Our mapping drone has no wheels: it slides to a stop on its foam belly, on grass and stubble, several times a day. Protect that belly.

The belly's surface comes to you as a shared file. Ahead of mid-length it is lowest on the centre line, 6 mm higher at 48 mm to each side and 15 mm higher at 66 mm. Lengths run from the nose, heights from the lowest line.
- The nose's own guard ends at 40.75 mm.
- Guards on the cheeks start 17 mm up.
- The camera looks out at 151.5 mm through a 50 mm opening on the centre line.
- A ground sensor looks out at 68 mm through a 14 mm opening.
- Finger dimples for two service covers start at about 250 mm.

The aircraft weighs about 760 g and is over its target, so every gram counts. 1,500 a year.

Sliding wears foam, so the belly needs a hard, tough face rather than more thickness. Polycarbonate film does this at 0.3 mm: some 25,000 mm² of it weigh about 9 g. It is thermoformed over the belly's shape, so it lies on the foam without being forced, and is bonded on.

The skid starts at 43.25 mm, which leaves a 2.5 mm seam behind the nose guard. It ends at 240 mm, ahead of the finger dimples, so the service covers can be opened without lifting the film. At the sides it stops 16.7 mm up, just short of the cheek guards, so no edge overlaps another and catches on stubble.

Two round windows, 50 and 14 mm, match the openings for camera and ground sensor. They are cut in a jig after forming, because their place relative to the lenses matters more than the film's outline.

The model, in CadQuery:

```python
"""Belly skid."""

import math
import cadquery as cq

WING_Z = 33  # the wing plane, where the body's shells and the foam moulds part
FILM = 0.3  # wall of the yellow skins
BODY_ROWS = [
    (0, 0, 336, 36, 33, 95, 32.7, 32.6),
    (19, 2, 334, 35, 32, 86, 32, 31.5),
    (35, 8, 326, 32, 29, 64, 30, 28),
    (48, 17, 316, 28, 26, 46, 27, 22.5),
    (58, 30, 306, 23, 22, 36, 23, 17),
    (66, 46, 296, 18.5, 17, 30, 18, 11),
    (74, 66, 289, 15.2, 11, 28, 14.5, 8),
    (84, 84, 286, 13.2, 8, 26, 12.2, 6),
    (98, 96, 285, 12, 7, 26, 10.5, 5),
]
CROWN_Y, KEEL_Y = (110, 250), (140, 260)  # where front height and depth run over into the rear ones
TAIL_EDGE = 2.5
NOSE_SEAM_Y, NOSE_SEAM_WIDTH = 42, 2.5
CAMERA_AT = (4.5, 151.5, 23)
LENS_HOLE = 50
CHEEK_Z = (17, 44)
SKID_END = 240
SENSOR_AT = (0, 68, 12)
SENSOR_HOLE = 14


def cos(a):
    return math.cos(math.radians(a))


def block(x, y, z):
    return cq.Workplane().box(x[1] - x[0], y[1] - y[0], z[1] - z[0], centered=False).translate((x[0], y[0], z[0]))


def ease(u):
    u = min(max(u, 0), 1)
    return u * u * (3 - 2 * u)


def bulge(u, fullness):
    return (1 - (1 - min(max(u, 0), 1)) ** fullness) ** (1 / fullness)


def aerofoil(nose, tail, top, bottom, place, wrap, count=16):
    """One curve from the upper trailing edge round the nose to the lower; its points crowd at the nose."""
    ys = [nose + (tail - nose) * (1 - cos(wrap * k / count)) / (1 - cos(wrap)) for k in range(1, count + 1)]
    points = [place(y, top(y)) for y in ys[::-1]] + [place(nose, 0)] + [place(y, -bottom(y)) for y in ys]
    return cq.Wire.assembleEdges([
        cq.Edge.makeSpline(points, parameters=list(range(len(points)))),
        cq.Edge.makeLine(points[-1], points[0]),
    ])


def body_section(x, nose, tail, top_front, top_rear, slope, keel_front, keel_rear):
    def side(front, rear, between, nose_run, tail_run):
        def height(y):
            full = front + (rear - front) * ease((y - between[0]) / (between[1] - between[0]))
            return (TAIL_EDGE + (full - TAIL_EDGE) * bulge((tail - y) / tail_run, 1.6)) * bulge((y - nose) / nose_run, 2.2)
        return height

    top = side(top_front, top_rear, CROWN_Y, 2 * top_front + 12, slope)
    keel = side(keel_front, keel_rear, KEEL_Y, 2.9 * keel_front + 8, 2.5 * keel_rear + 10)
    return aerofoil(nose, tail, top, keel, lambda y, z: cq.Vector(x, y, WING_Z + z), 170, 18)


def body_skin():
    rows = [(-r[0], *r[1:]) for r in BODY_ROWS[:0:-1]] + BODY_ROWS
    return cq.Solid.makeLoft([body_section(*r) for r in rows])


def body_film():
    """A film laid over the front of the body, from which its yellow skins are trimmed."""
    surface = max(body_skin().Faces(), key=lambda f: f.Area())
    front = surface.intersect(block((-110, 110), (-10, SKID_END + 5), (-10, 80)).val())
    return front.Faces()[0].thicken(FILM)


holes = (
    cq.Workplane(origin=(0, 0, -5))
    .moveTo(0, CAMERA_AT[1]).circle(LENS_HOLE / 2)
    .moveTo(*SENSOR_AT[:2]).circle(SENSOR_HOLE / 2)
    .extrude(25)
)

result = (
    cq.Workplane(obj=body_film())
    .intersect(block((-90, 90), (NOSE_SEAM_Y + NOSE_SEAM_WIDTH / 2, SKID_END), (-5, CHEEK_Z[0] - 0.3)))
    .cut(holes)
)
```
